Each of the nine slots in a motor's stator needs a lining between the iron and the copper coils, which makes 4,500 a year. The slot lies between two teeth 5.6 mm wide set 40 degrees apart, with straight flanks from 17.2 to 25.8 mm from the axis, 0.5 mm corners, a back rounded to 12 mm and a 2.5 mm mouth; it is 70 mm long, and a 3 mm insulator with the same opening lies on each end. A winding needle 1.6 mm thick has to pass through the mouth with the lining in place, and the copper runs at about 122 °C from a 325 V supply. After winding, a separate wedge of 0.35 mm film is pushed in along the slot and shuts the mouth from inside; its arms reach to 3.4 mm from the middle line of each tooth.

Every tenth of a millimetre here is taken from the copper, so the lining is a film only 0.25 mm thick: aramid-faced polyester of class F. Blanks are laser cut and creased over a warm form to the slot's shape, with 0.3 mm inside the folds.

It is 76 mm long, so it runs through both 3 mm insulators and leaves no gap where a wire could reach the core's edge.

Two flaps fold in behind the lips of the mouth and reach 0.2 mm past each lip. The needle therefore meets film and not steel edges. They leave 2.1 mm open, which gives a 1.6 mm needle 0.25 mm on each side.

The flaps alone don't insulate the mouth: round a flap's edge it is only about 0.5 mm from copper to steel. The wedge's arms lap each flap by 1.75 mm and make that way about 2.6 mm, so no slot may go without its wedge.

The model, in build123d:

```python
"""Slot liner."""

import math
from build123d import *

SHEET_T = 0.35
SHEETS = 200
STACK_L = round(SHEETS * SHEET_T, 2)
TEETH = 9
TOOTH_W = 5.6
TIP_AT = 17.2
YOKE_AT = 25.8
SLOT_BACK_R = 12
TOOTH_PITCH = 360 / TEETH
LINER_T, LINER_R, LINER_FLAP = 0.25, 0.3, 2.35  # the flaps leave 2.1 of the mouth open for a winding needle of 1.6
INSULATOR_T = 3
WOUND_L = STACK_L + 2 * INSULATOR_T


def rounded_outline(corners):
    with BuildSketch(mode=Mode.PRIVATE) as outline:
        Polygon([(x, y) for x, y, _ in corners], align=None)
        for x, y, r in corners:
            if r:
                fillet(outline.vertices().sort_by_distance((x, y, 0))[0], r)
    return outline.sketch


def slot_point(along, aside):
    """A point given along and beside a tooth, in the frame of the slot next to it."""
    point = Vector(along, aside).rotate(Axis.Z, -TOOTH_PITCH / 2)
    return point.X, point.Y


def liner_corners(inset):
    """The liner's folds as (x, y, radius), so far inside the slot's wall."""
    fold = LINER_R + LINER_T - inset
    side = [(*slot_point(TIP_AT + inset, TOOTH_W / 2 + LINER_FLAP), 0), (*slot_point(TIP_AT + inset, TOOTH_W / 2 + inset), fold), (*slot_point(YOKE_AT - inset, TOOTH_W / 2 + inset), fold)]
    return [*side, ((YOKE_AT - inset) / math.cos(math.radians(TOOTH_PITCH / 2)), 0, SLOT_BACK_R - inset), *[(x, -y, r) for x, y, r in side[::-1]]]


with BuildPart() as liner:
    extrude(rounded_outline(liner_corners(0) + liner_corners(LINER_T)[::-1]), amount=WOUND_L)

result = liner.part
```
